Two identical lengthwise members carry a 116 kg greenhouse cart. This is one of them; 120 are needed a year.

Measured along x from the front axle, rearward:
- Axle bearings sit beneath at x = 0 and 586, on pads 124 long and 35 wide.
- A castor beam, 40 wide, crosses beneath at x = −194.
- A flat floor plate lies on top.
- Round studs of 20 mm carry the upper frame. They cross the member level, at mid height, at x = −1.6 and 774, and must be held square.
- Worst standing case: castors and rear axle carry the cart, 780 mm apart, with its 1,140 N acting 236 mm ahead of the rear axle. Each member takes half.
- Wet air and crop chemicals.

A square tube gives flat faces for the plate above and the pads below, so 30 × 30 × 2 mm box section in 304 is sawn to 997 mm and drilled. Nothing is bent.

Half the load gives 570 × 236 × 544 / 780 = 94 N m. The section modulus, with its rounded corners, is about 1,820 mm³, so the stress is 52 MPa, far below yield, even without help from the floor plate.

Each stud passes through both side walls in 20.2 mm holes. Two walls 26 mm apart hold it square, where one wall would let it tilt. The holes lie round the neutral axis and take only about a tenth of the stiffness there.

The tube runs from x = −205, over the castor beam, to 792, which leaves 8 mm of wall behind the last hole.

The part in FreeCAD (millimetres):

```python
"""Rail."""

import math
import FreeCAD as App
import Part
from FreeCAD import Vector

WHEEL_D = 180
AXLE_Z = WHEEL_D / 2
FRONT_LIFT = 5  # on the path the cart stands on its castors and loose rear wheels: it steers by hand, and its drive stays at rest
FRONT_Z = AXLE_Z + FRONT_LIFT
BLOCK_H = 33.3
PAD_H = 20
RAIL = 30
RAIL_WALL = 2
RAIL_FRONT = -205
RAIL_REAR = 792
RAIL_UNDER = AXLE_Z + BLOCK_H + PAD_H
RAIL_Z = RAIL_UNDER + RAIL / 2
STUB_HOLE = 20.2
PITCH = 12.7
SMALL_TEETH = 14
SLOPE = 41
DRIVE_LINKS, DRIVE_SLACK = 40, 2  # the centres lie 1 short of taut, twice what a build strays; a shoe takes up the slack
DRIVE_RUN = ((DRIVE_LINKS - SMALL_TEETH) * PITCH - DRIVE_SLACK) / 2
GEAR_Z = FRONT_Z + DRIVE_RUN
TUBE_D = 22
UPRIGHT_X = 774
REEL_BLOCK_H = 32
SEAT_T = 10
HOOP_N = -(REEL_BLOCK_H + SEAT_T + TUBE_D / 2)  # square to the slope, from the line of the reel chain
HANDLE_N = HOOP_N - TUBE_D
RAMP = App.Placement(Vector(0, 0, GEAR_Z), App.Rotation(Vector(0, 1, 0), -SLOPE))  # x runs up the reel chain


def sin(angle):
    return math.sin(math.radians(angle))


def cos(angle):
    return math.cos(math.radians(angle))


HANDLE_FOOT = (RAIL_Z - GEAR_Z - HANDLE_N * cos(SLOPE)) / sin(SLOPE)
PIVOT_X = RAMP.multVec(Vector(HANDLE_FOOT, 0, HANDLE_N)).x


def rounded_bar(w, h, radius, start, end):
    bar = Part.makeBox(end - start, w, h, Vector(start, -w / 2, -h / 2))
    long_edges = [e for e in bar.Edges if abs(e.Vertexes[0].X - e.Vertexes[1].X) > 1e-6]
    return bar.makeFillet(radius, long_edges)


def box_tube(w, h, wall, start, end):
    outer = rounded_bar(w, h, 2 * wall, start, end)
    inner = rounded_bar(w - 2 * wall, h - 2 * wall, wall, start, end)
    return outer.cut(inner)


rail = box_tube(RAIL, RAIL, RAIL_WALL, RAIL_FRONT, RAIL_REAR)
for x in (PIVOT_X, UPRIGHT_X):
    rail = rail.cut(Part.makeCylinder(STUB_HOLE / 2, 2 * RAIL, Vector(x, -RAIL, 0), Vector(0, 1, 0)))

result = rail
Part.show(result)
```
